A 40 mm air piston needs an upper half that traps two loose rings and passes the thrust to the rod. Datum: the flat top of the piston's hub, 25.8 mm across, on which this part bears.

The piston's shoulder lies 3.2 mm below the datum. Between shoulder and datum sit a ring magnet, 34 mm outside and 3 mm thick, and a split guide ring, 40 × 37 × 3 mm, which must stay free to move. The rod's 11.96 mm spigot passes through the middle, and its 15.9 mm shoulder presses down from above. The bolt preload is about 6.25 kN, and air adds up to 1,257 N.

At the end of the stroke the top face meets a rubber ring 32 mm across. A 2.5 mm air drilling in the bore wall is then centred 1 mm below that face and must not be shut off. Every millimetre of height lengthens the cylinder. 3,000 a year.

The thrust passes from hub to rod through a narrow ring, and that sets the material. Between the chamfers of hole and shoulder, about 52 mm² carry 6,250 + 1,257 N, or some 145 MPa. 6061-T6 bears that, and weighs little.

The part is a turned cup. Its disc is 2.8 mm thick. A rim hangs 3 mm below the datum, 37 mm outside to carry the guide ring and 34.2 mm inside to clear the magnet. The rim stops 0.2 mm above the piston's shoulder, so the load goes through the hub and neither ring is squeezed. Bore, magnet pocket and guide seat are cut in one chucking, which keeps the guide ring true to the rod.

The disc is 39.6 mm across, but its top 1.5 mm is stepped down to 36 mm. At the end of the stroke that step leaves most of the air drilling uncovered.

CAD program (build123d, mm):

```python
"""Magnet holder. A cup over the magnet; the face that bears on the hub of the piston lies at z = 0."""

from build123d import *

EDGE = 0.3  # broken edges, and the mouth of the magnet pocket
LEAD_IN = 0.5  # at the top of the hole, where the rod's spigot enters
PISTON_D = 39.6
RELIEF_D = 36  # keeps the air drilling open at the end of the stroke
HOLDER_RELIEF = 1.5
MAGNET_D = 34
MAGNET_T = 3
MAGNET_PLAY = 0.2
GUIDE_BORE = 37
HOLDER_T = 2.8
SPIGOT_D = 12
ON_FLOOR = (Align.CENTER, Align.CENTER, Align.MIN)
HANGING = (Align.CENTER, Align.CENTER, Align.MAX)


def circles(shape, diameter, z):
    """The round edges of that diameter at that height."""
    round_edges = shape.edges().filter_by(GeomType.CIRCLE)
    return [e for e in round_edges if abs(2 * e.radius - diameter) < 1e-3 and abs(e.arc_center.Z - z) < 1e-3]


with BuildPart() as holder:
    Cylinder(RELIEF_D / 2, HOLDER_T, align=ON_FLOOR)
    Cylinder(PISTON_D / 2, HOLDER_T - HOLDER_RELIEF, align=ON_FLOOR)
    Cylinder(GUIDE_BORE / 2, MAGNET_T, align=HANGING)
    Cylinder((MAGNET_D + MAGNET_PLAY) / 2, MAGNET_T, align=HANGING, mode=Mode.SUBTRACT)
    Hole(SPIGOT_D / 2)
    chamfer(circles(holder, RELIEF_D, HOLDER_T) + circles(holder, GUIDE_BORE, -MAGNET_T), EDGE)
    chamfer(circles(holder, MAGNET_D + MAGNET_PLAY, -MAGNET_T), EDGE)
    chamfer(circles(holder, SPIGOT_D, HOLDER_T), LEAD_IN)

result = holder.part
```
